- Frame for an action camera on a drone. The camera goes in from the front and out again by hand, and must not rattle.
- Datum: centre of the camera's front face; y points back, z up.
- Camera: 59 wide, 21 deep, 41 mm high, 74 g, upside down. Shutter button, 14 mm across, in its lower face at x = 16, y = 10.5. A power plug of 8.2 × 4.4 mm enters the end at x = -29.5, at y = 10.5, z = -13.
- Cushions: foam strips 2 mm thick, working at 1.4 mm, behind and above the camera.
- Behind: four silicone dampers that button into 6 mm holes in 2 mm sheet, at x = ±21, z = ±13.
- Above: a plate at z = 26, with two nuts 5.6 mm across reaching down to z = 24.5 at (±19.4, 10.5), and their screws to z = 24. The holder sways on its dampers.
- Beside: two round knobs 16 mm across, hanging from the plate down to z = 10 at (±41.3, 14).
- Outdoors, 600 a year.

Barbed latches and side openings would need several slides in a mould. For 600 a year I print it in PA12 powder, which is also tough enough for latches that flex at every use.

It is a box open at the front, with 1.8 mm walls and 0.15 mm of play at each end of the camera. Foam behind and above presses the camera forward onto two barbs and down onto the floor.

Each latch is a tongue 12 mm wide and 17 mm long, slit free from the side wall. It opens 0.8 mm, a strain of 1.5 × 1.8 × 0.8 / 17² = 0.75%, which PA12 bears repeatedly. Tabs flared by 30° give the fingers a hold.

The back is 2 mm thick because the dampers are made for that. A 14 mm hole in the floor reaches the shutter, and an 11.2 × 6.4 mm window admits the plug. The roof would come within 0.8 mm of the nuts and 0.3 mm of their screws, so it has 9.6 mm holes there and can sway without knocking them. At each side it can sway 1.9 mm before the wall meets a knob.

The model, in build123d:

```python
"""Camera holder. About the middle of the camera's face."""

import math
from build123d import *

ROTOR_RADIUS = 275
ARM_KINDS = {"Front": (-60, -45, 136), "Side": (0, 21.5, 211), "Rear": (60, 76, 264)}
ARMS = [("front left", "Front", 1, -1, -1), ("front right", "Front", -1, 1, -51), ("left", "Side", 1, 1, 70),
        ("right", "Side", -1, -1, -15), ("rear left", "Rear", 1, -1, 18), ("rear right", "Rear", -1, 1, 3)]
PLATE_T = 2
PRESS_NUT_D = 5.6
CRADLE_SCREW_X = -13
CRADLE_SPAN = 36
CAMERA = (59, 21, 41)
CAMERA_FACE_Y = -156
SHUTTER_AT, SHUTTER_D = (16, 10.5), 14
HOLDER_WALL, HOLDER_PLAY = 1.8, 0.15
FOAM_FITTED = 1.4
LATCH_W, LATCH_L, LATCH_BARB, LATCH_NOSE, LATCH_SLIT, LATCH_TAB, LATCH_FLARE = 12, 17, 0.8, 2.4, 1.2, 6, 30
HOLDER_DAMPER = (21, 13)
USB = (4.4, 8.2, 8.6)
USB_AT = (10.5, -13)
DAMPER_NECK_D = 6
UP = (Align.CENTER, Align.CENTER, Align.MIN)
SUB = Mode.SUBTRACT


def polar(r, angle):
    return r * math.cos(math.radians(angle)), r * math.sin(math.radians(angle))


def both_sides(*points):
    return [(side * x, y) for x, y in points for side in (1, -1)]


def arm_frame(kind, side=1):
    """On the rotor's axis in the arms' plane, with x outward along the arm."""
    bearing, heading = (angle if side > 0 else 180 - angle for angle in ARM_KINDS[kind][:2])
    return Pos(*polar(ROTOR_RADIUS, bearing)) * Rot(0, 0, heading)


def on_arm(kind, side, back, across=0):
    at = (arm_frame(kind, side) * Pos(-back, across)).position
    return at.X, at.Y


def cradle_points(x, across=0):
    return [on_arm(kind, side, ARM_KINDS[kind][2] - x, across) for _, kind, side, *_ in ARMS]


CRADLE_BOSSES = [(CRADLE_SCREW_X, way * CRADLE_SPAN / 2) for way in (1, -1)]
CRADLE_HOLES = [at for boss in CRADLE_BOSSES for at in cradle_points(*boss)]
CAMERA_PORT = Location(Plane((-CAMERA[0] / 2, *USB_AT), (0, 0, 1), (-1, 0, 0)))
HOLDER_BACK = CAMERA[1] + FOAM_FITTED
HOLDER_DAMPERS = both_sides(HOLDER_DAMPER, (HOLDER_DAMPER[0], -HOLDER_DAMPER[1]))


def peg(points, d, z0, z1, draft=0.0, mode=Mode.ADD):
    """Round bosses or holes, d across at z0, narrowing by the draft toward z1."""
    far = d / 2 - abs(z1 - z0) * math.tan(math.radians(draft))
    with Locations(*(Location((x, y, z0), (0 if z1 > z0 else 180, 0, 0)) for x, y in points)):
        if draft:
            Cone(d / 2, far, abs(z1 - z0), align=UP, mode=mode)
        else:
            Cylinder(d / 2, abs(z1 - z0), align=UP, mode=mode)


def slab(x0, x1, y0, y1, z0, z1, draft=0.0, mode=Mode.ADD):
    """A block whose sides lean in by the draft from z0 toward z1."""
    foot = Face(Wire.make_polygon([(x0, y0, z0), (x1, y0, z0), (x1, y1, z0), (x0, y1, z0)]))
    extrude(foot, abs(z1 - z0), dir=(0, 0, math.copysign(1, z1 - z0)), taper=draft, mode=mode)


def holes_along_y(points, d, y0, y1):
    with Locations(*(Location((x, y0, z), (-90, 0, 0)) for x, z in points)):
        Cylinder(d / 2, y1 - y0, align=UP, mode=SUB)


(width, _, height), wall, back = CAMERA, HOLDER_WALL, HOLDER_BACK
x, floor, roof = width / 2 + HOLDER_PLAY, -height / 2, height / 2 + FOAM_FITTED
tip, (out, on) = width / 2 - LATCH_BARB, polar(LATCH_TAB, 90 - LATCH_FLARE)
latch = [(x, 0), (tip, 0), (tip, -0.4), (x + 0.2, -LATCH_NOSE), (x + 0.2 + out, -LATCH_NOSE - on), (x + wall + out, 0.9 - LATCH_NOSE - on), (x + wall, 0.9 - LATCH_NOSE), (x + wall, 0)]
nuts = [(u, y - CAMERA_FACE_Y) for u, y in CRADLE_HOLES if abs(u) < x]
with BuildPart() as holder:
    for grown, radius, depth, mode in ((wall, 3, back + PLATE_T, Mode.ADD), (0, 1.2, back, SUB)):
        with BuildSketch(Plane.XZ):
            with Locations((0, (floor + roof) / 2)):
                RectangleRounded(2 * (x + grown), roof - floor + 2 * grown, radius)
        extrude(amount=-depth, mode=mode)
    slab(-7, 7, back, back + PLATE_T, floor + 5, roof - 5, mode=SUB)
    holes_along_y(HOLDER_DAMPERS, DAMPER_NECK_D, back, back + PLATE_T)
    peg([SHUTTER_AT], SHUTTER_D, floor, floor - wall, mode=SUB)
    peg(nuts, PRESS_NUT_D + 4, roof, roof + wall, mode=SUB)
    with Locations(CAMERA_PORT):
        Box(USB[0] + 2, USB[1] + 3, 2 * wall, align=UP, mode=SUB)
    for way in (1, -1):
        slit = way * (LATCH_W + LATCH_SLIT) / 2
        slab(-width, width, 0, LATCH_L, slit - LATCH_SLIT / 2, slit + LATCH_SLIT / 2, mode=SUB)
        with BuildSketch():
            Polygon(*[(way * u, y) for u, y in latch][::way], align=None)
        extrude(amount=LATCH_W / 2, both=True)

result = holder.part
```
